On the robot's deck stands a tapered hood through which the mast rises. Its front, top and back are one folded strip of 2 mm aluminium sheet. Its two open sides need closing: 240 pieces a year.

Looking at a side, with the deck as zero height and y measured from the robot's centre to the rear, the strip's inner faces bound a trapezium. It runs from y = −58.3 to 400.1 at the deck, and from 10.1 to 362.6 at a height of 111. The inside bends have a radius of 2. Each side leans inward by 46 over 113 of height.

The mast doesn't rest on the hood, so the only load is a hand or a hose. Rain must stay out, and the side is in full view under white paint.

Measured along its lean, the opening is 1.08 times as tall as it stands, so the plate becomes a trapezium 119 mm high, about 457 long at the foot and 352 at the top. Without structural load, 2 mm 5052 sheet suffices: it matches the strip, so both melt evenly in the weld.

It fits inside the strip with a gap of 0.1 mm, close enough to weld without much filler and to dress flush before painting. The upper corners are rounded to 2.5 mm, since square ones would foul the strip's 2 mm inside bends. The foot stays 0.8 mm above the deck for the weld there.

The blank is flat with square-cut edges, so it has no handedness. Turned over, the same piece closes the opposite side, and the laser needs one drawing for all 240.

The model, in build123d:

```python
"""Plinth cheek. A side of the plinth; turned over, it is the other side."""

from math import acos, hypot, sin, tan
from build123d import *

SKIN = 2
DECK_Z = 542
PLINTH_Z, PLINTH_X, PLINTH_FRONT, PLINTH_REAR = 655, (155, 109), (-60, 9), (402, 364)  # at the deck, at the top


def run(points, closed=False):
    """Lines through the points; a third number rounds that corner."""
    spots, marks = [Vector(*p[:2]) for p in points], []
    for k, (p, b) in enumerate(zip(points, spots)):
        if len(p) < 3 or not p[2]:
            marks.append((b,))
            continue
        u, v = (spots[k - 1] - b).normalized(), (spots[(k + 1) % len(spots)] - b).normalized()
        half = acos(u.dot(v)) / 2
        marks.append((b + u * (p[2] / tan(half)), b + (u + v).normalized() * (p[2] / sin(half) - p[2]), b + v * (p[2] / tan(half))))
    edges = []
    for k, mark in enumerate(marks):
        if len(mark) == 3:
            edges.append(Edge.make_three_point_arc(*mark))
        if (closed or k < len(marks) - 1) and (marks[(k + 1) % len(marks)][0] - mark[-1]).length > 1e-6:
            edges.append(Edge.make_line(mark[-1], marks[(k + 1) % len(marks)][0]))
    return edges


def outline(points):
    """A closed sketch that faces +z."""
    clockwise = sum(a[0] * b[1] - a[1] * b[0] for a, b in zip(points, [*points[1:], points[0]])) < 0
    return Face(Wire(run(points[::-1] if clockwise else points, True)))


def sheet_line(points, t, r, inset=0):
    """One face of a bent strip whose metal lies to the left of the points, with inner radius r."""
    spots, line = [Vector(*p) for p in points], []
    ways = [(b - a).normalized() for a, b in zip(spots, spots[1:])]
    for p, u, v in zip(spots, [ways[0], *ways], [*ways, ways[-1]]):
        q, turn = p + Vector(-u.Y - v.Y, u.X + v.X) * (inset / (1 + u.dot(v))), u.cross(v).Z
        line.append((q.X, q.Y, 0 if abs(turn) < 1e-9 else r + t - inset if turn > 0 else r + inset))
    return line


def between(a, b, z):
    """Where the line from a to b reaches the height z."""
    return a[0] + (b[0] - a[0]) * (z - a[1]) / (b[1] - a[1])


def slab(sketch, z0, z1, plane=Plane.XY, mode=Mode.ADD):
    extrude(plane.offset(z0) * sketch, z1 - z0, dir=plane.z_dir, mode=mode)


PLINTH = [(PLINTH_REAR[0], DECK_Z + 0.6), (PLINTH_REAR[1], PLINTH_Z), (PLINTH_FRONT[1], PLINTH_Z), (PLINTH_FRONT[0], DECK_Z + 1.1)]
CHEEK_SLANT = hypot(PLINTH_X[0] - PLINTH_X[1], PLINTH_Z - DECK_Z)

inner, up = sheet_line(PLINTH, SKIN, SKIN, SKIN + 0.1), CHEEK_SLANT / (PLINTH_Z - DECK_Z)
foot = [(between(a, b, DECK_Z + 0.8), 0.8 * up) for a, b in (inner[2:], inner[:2])]
with BuildPart() as cheek:
    slab(outline([*((y, (z - DECK_Z) * up, 2.5) for y, z, _ in inner[1:3]), *foot]), -SKIN / 2, SKIN / 2)

result = cheek.part
```
